Ten thin leads run down an open duct, 9.6 mm wide, in the front of a stabiliser's arm, and need a removable cover that also keeps them off a spinning motor just above. From the motor's axis on the arm's rear face, the motor is 27.6 mm across, the duct's floor is at x = 3 and the arm's front face at x = 13.8; at z = −31.7 that face turns forward at 45° to x = 24.3, then drops to a socket floor at z = −46.9, which closes in front of it with 0.2 mm to spare. One M2 thread is available at y = −9, z = −26, its face 2 mm below the arm's front. The arm gets a rebate of the cover's own shape, cut into the duct's side walls too, with 0.2 mm of play at each edge; 200 covers a year will do.

A strip 12 mm wide and 2 mm thick covers the duct and follows the arm's front through both bends, flush with it. I print it in PETG on its plain edge, so that the layers run along the bends and don't split there.

The socket traps the lower end, so one screw is enough. The cover must therefore go on before the arm's foot enters the socket, and comes off only once the foot is out again. The screw sits in a rounded ear 7.4 mm wide, beside the duct, with its head countersunk.

At the top, at z = −21, the strip turns back into the duct as a shield. It stops 3.2 mm short of the duct's floor. Leads that go on up to the motor pass through that gap and can't bow forward into its turning part, whose lowest point is at z = −13.8.

The part in CadQuery (millimetres):

```python
"""Arm cover. Origin: the motor's axis, on the arm's rear face."""

from math import radians, tan
import cadquery as cq

WALL = 2.0
PUSH = 0.2  # a side, between prints that push together
M2_CLEAR = 2.4
M2_SINK = 4.6
SEAT_T = 3.0
AXIS_Z = 181.5
ARM_X = -31.5
ARM_T = 13.8
THROAT_Z = 149.8
CRANK = 10.5
FOOT_Z = 134.6
TOE_X = ARM_X + ARM_T + CRANK
COVER_W, COVER_TOP, COVER_EAR, COVER_SCREW, SHIELD_GAP = 12.0, -21.0, 7.4, (-9.0, -26.0), 3.2


def cover_outline():
    """The cover from the side: down the upright and the crank, with a shield that keeps the leads off the bell."""
    top, throat, foot, toe = COVER_TOP, THROAT_Z - AXIS_Z, FOOT_Z - AXIS_Z + PUSH, TOE_X - ARM_X
    inner, under = ARM_T - WALL, throat - WALL * tan(radians(22.5))
    return cq.Workplane("XZ").polyline([
        (ARM_T, top), (ARM_T, throat), (toe, throat - CRANK), (toe, foot), (toe - WALL, foot),
        (toe - WALL, under - CRANK), (inner, under), (inner, top - WALL),
        (SEAT_T + SHIELD_GAP, top - WALL), (SEAT_T + SHIELD_GAP, top),
    ]).close()


def cover_body():
    """The cover, with an ear for its screw."""
    y, z = COVER_SCREW
    ear = (
        cq.Workplane("YZ", origin=(ARM_T, 0, 0))
        .center(y / 2, z)
        .slot2D(-y + COVER_EAR, COVER_EAR)
        .extrude(-WALL)
    )
    return cover_outline().extrude(COVER_W / 2, both=True).union(ear)


cover = (
    cover_body()
    .copyWorkplane(cq.Workplane("YZ", origin=(ARM_T, 0, 0)))
    .pushPoints([COVER_SCREW])
    .cskHole(M2_CLEAR, M2_SINK, 90, depth=WALL)
)

result = cover
```
